In this gear reducer the output gear rides on a ring that turns inside a crossed roller bearing. That ring is wanted, 10,000 a year. Depths are from its front face.

- Output gear, on the front face: spigot 66.98 mm, 3 long. Sixteen M4 bolts on a 77 mm circle, 22.5° apart, enter up to 8 mm; four M4 screws midway between bolts, 90° apart, enter 6.7.
- Rollers: forty, 6 x 5.9 mm, on a 90 mm circle at depth 13.5, leaning 45° alternately, 0.002 mm tight. The outer ring is one piece without a filling hole, bore 91, from depth 1 to 22.
- Seal lips run on 88 mm, between depths 1.5 and 7.5.
- Through the middle: a flexible gear, 63.6 mm across its teeth, inserted from behind. Its thin diaphragm lies at depth 20.
- Load: 2,500 N from the robot's next link, in grease at up to 70 °C.

The outer ring can't open, so the rollers must come in through this one. A notch 12 mm wide is milled from the rear face down to the rollers' plane, 5.5 deep. A separate plug closes it, and the notch floor has an M3 thread and two reamed 2 mm dowel holes for that plug.

The raceway needs 60 HRC, hence 100Cr6: forged, turned, drilled, notched, hardened, then ground with its own plug in place so that the track runs on across the joint.

The seal track is 88 mm across and 8 long. Behind it the rim rises to 89, 1 mm short of the outer ring, which gives each roller about 4.6 mm of flank. The M4 holes are threaded 8 deep and end at 11.1, short of the raceway's root at 13.

A 67 mm bore, 6 deep, takes the spigot. The bore then narrows to 64.2, which lets the flexible gear's teeth pass. At 19 mm wide the ring ends 1 mm before the diaphragm.

CAD program (CadQuery, mm):

```python
"""Inner ring."""

from math import radians, sqrt, tan
import cadquery as cq

EDGE = 0.5  # chamfer of outer edges
LEAD = 0.3  # lead-in of pilots and seats
HOLE_EDGE = 0.2  # chamfer of holes and thin rings
M3 = dict(d=3, pitch=0.5, drill=2.5, clear=3.4, head=5.5, high=3, key=2.5)
M4 = dict(d=4, pitch=0.7, drill=3.3, clear=4.5, head=7, high=4, key=3)
M4_THREAD, M4_DRILLED = 8, 10.5  # depths of blind holes
M3_THREAD, M3_DRILLED = 6.5, 8.5
DRILL_POINT = 140
SPLINE_D, SPLINE_T = 88, 9.5
OUTPUT_CIRCLE, OUTPUT_HOLES = 77, 16
FRONT_SCREWS, FRONT_SCREW_ANGLE = 4, 2.5 * 360 / OUTPUT_HOLES
SPIGOT_D = 67
ROLLER_D = 6
ROLLER_CIRCLE = 90
RACE_AT = 23  # the rollers' plane behind the output gear's front face, which lies SPLINE_T before this ring's
PRELOAD = 0.002  # the raceway is this much smaller than the rollers: 0.006 on the diameter, about 100 N on each
RACE_HALF = (ROLLER_D - PRELOAD) / sqrt(2)  # half the diagonal of the square raceway
RELIEF_W, RELIEF = 0.9, 0.3
INNER_W, INNER_BORE, PILOT_DEPTH = 19, 64.2, 6
LAND_D, TRACK_L = 89, 8  # behind the seal's track the rim rises, so that 4.6 of each roller bears on both rings
PLUG_W, PLUG_R, PLUG_ANGLE = 12, 37.5, -3.5 * 360 / OUTPUT_HOLES
PIN_D = 2
PIN_DRILL, PIN_DRILLED, PIN_REAMED = 1.9, 4, 3.3  # in ring and plug alike
PINS = [(-3, -4), (-3, 4)]  # outward and sideways from the plug's screw
PLUG_T = SPLINE_T + INNER_W - RACE_AT


def vee(side, land_r, z):
    """Section of a V raceway with its root relief, from the front: side is 1 in the outer ring, -1 in the inner."""
    root = ROLLER_CIRCLE / 2 + side * RACE_HALF
    mouth, neck = abs(root - land_r), RELIEF_W / 2
    half = [(land_r, mouth), (root - side * neck, neck), (root + side * RELIEF, neck)]
    return [(r, z + h) for r, h in half] + [(r, z - h) for r, h in reversed(half)]


def blind_hole(d, depth, drill, drilled):
    """A blind hole below z = 0, tapped or reamed to d, with its chamfer and the drill's point."""
    r, core = d / 2, drill / 2
    point = core / tan(radians(DRILL_POINT / 2))
    return (
        cq.Workplane("XZ")
        .polyline([(0, 0), (0, -drilled - point), (core, -drilled), (core, -depth), (r, -depth), (r, -HOLE_EDGE), (r + HOLE_EDGE, 0)])
        .close()
        .revolve(360, (0, 0, 0), (0, 1, 0))
    )


def tapped_hole(screw, thread, drilled):
    return blind_hole(screw["d"], thread, screw["drill"], drilled)


def inner_ring_blank():
    """The inner ring as turned and ground; the loading plug carries on its shape."""
    track, land, pilot, bore = SPLINE_D / 2, LAND_D / 2, SPIGOT_D / 2, INNER_BORE / 2
    section = [
        (track - EDGE, 0), (pilot + LEAD, 0), (pilot, -LEAD),
        (pilot, -PILOT_DEPTH), (bore, bore - pilot - PILOT_DEPTH),
        (bore, EDGE - INNER_W), (bore + EDGE, -INNER_W),
        (land - EDGE, -INNER_W), (land, EDGE - INNER_W),
        *reversed(vee(-1, land, SPLINE_T - RACE_AT)),
        (land, track - land - TRACK_L), (track, -TRACK_L), (track, -EDGE),
    ]
    return cq.Workplane("XZ").polyline(section).close().revolve(360, (0, 0, 0), (0, 1, 0))


blank, bolt_hole, plug_hole = inner_ring_blank(), tapped_hole(M4, M4_THREAD, M4_DRILLED), tapped_hole(M3, M3_THREAD, M3_DRILLED)
pin_hole = blind_hole(PIN_D, PIN_REAMED, PIN_DRILL, PIN_DRILLED)

output_holes = (
    cq.Workplane("XY")
    .polarArray(OUTPUT_CIRCLE / 2, 0, 360, OUTPUT_HOLES)
    .eachpoint(lambda loc: bolt_hole.val().moved(loc))
)
front_holes = (
    cq.Workplane("XY")
    .polarArray(OUTPUT_CIRCLE / 2, FRONT_SCREW_ANGLE, 360, FRONT_SCREWS)
    .eachpoint(lambda loc: bolt_hole.val().moved(loc))
)
pin_holes = cq.Workplane("XY").pushPoints(PINS).eachpoint(lambda loc: pin_hole.val().moved(loc))

# the loading notch, with the holes in its floor
notch = (
    cq.Workplane("XY")
    .box(2 * PLUG_W, PLUG_W, PLUG_T, centered=(True, True, False))
    .union(plug_hole)
    .union(pin_holes)
    .rotate((0, 0, 0), (1, 0, 0), 180)
    .translate((PLUG_R, 0, PLUG_T - INNER_W))
    .rotate((0, 0, 0), (0, 0, 1), PLUG_ANGLE)
)

result = blank.cut(output_holes).cut(front_holes).cut(notch)
```
